Each tine of a scrap grab swings through 84 degrees on one of these. Two fixed lugs, 30 mm thick and bored 70 mm, stand with their inner faces 204 mm apart. Between them turns the tine's hub on two greased bronze bushes for a 70 mm shaft, whose middles are 60 mm either side of centre. Cylinder and tip together press with up to 185 kN, amid dust and blows. One lug has two tapped M12 holes on its outer face, 70 mm apart, on a line 49 mm from the axis, to secure the part; it must come out for new bushes. Yearly need: 40.

Half the load, 92.5 kN, goes from each bush to its lug over a distance of 57 mm. That bends the pin with 5.3 kN m, or about 157 MPa at 70 mm. With shocks on top, 42CrMo4 is the right steel; the pin is turned and hardened against wear.

A diameter of 69.9 mm slides through the lugs by hand. The ends stand 22 mm out of the lugs and have 2 mm chamfers to find the bores.

One slot, 6 mm deep and 10.5 mm wide, is milled just outside one lug. A 10 mm keeper plate, 40 mm wide and bolted to the M12 holes, reaches into it and stops the pin from both sliding and turning, so wear stays in the bushes. The slot lies beyond the lug, where the pin no longer bends. Two bolts free it.

The model, in CadQuery:

```python
"""Pivot pin."""

import cadquery as cq

KEEPER_T = 10
KEEPER_BITE = 6
PIN_END = 22
PIN_PLAY = 0.1
KEEPER_SLOT = 10.5
PIVOT_D = 70
PIVOT_LUG_Y = 102
PIVOT_LUG_T = 30
PIVOT_GRIP = 2 * (PIVOT_LUG_Y + PIVOT_LUG_T)

d = PIVOT_D
grip = PIVOT_GRIP

half = grip / 2 + PIN_END

keeper_slot = (
    cq.Workplane("XY", origin=(d / 2 - KEEPER_BITE, 0, (grip + KEEPER_T) / 2))
    .box(d, 2 * d, KEEPER_SLOT, centered=(False, True, True))
)

result = (
    cq.Workplane("XY")
    .cylinder(2 * half, (d - PIN_PLAY) / 2)
    .faces("|Z")
    .edges()
    .chamfer(2)
    .cut(keeper_slot)
)
```
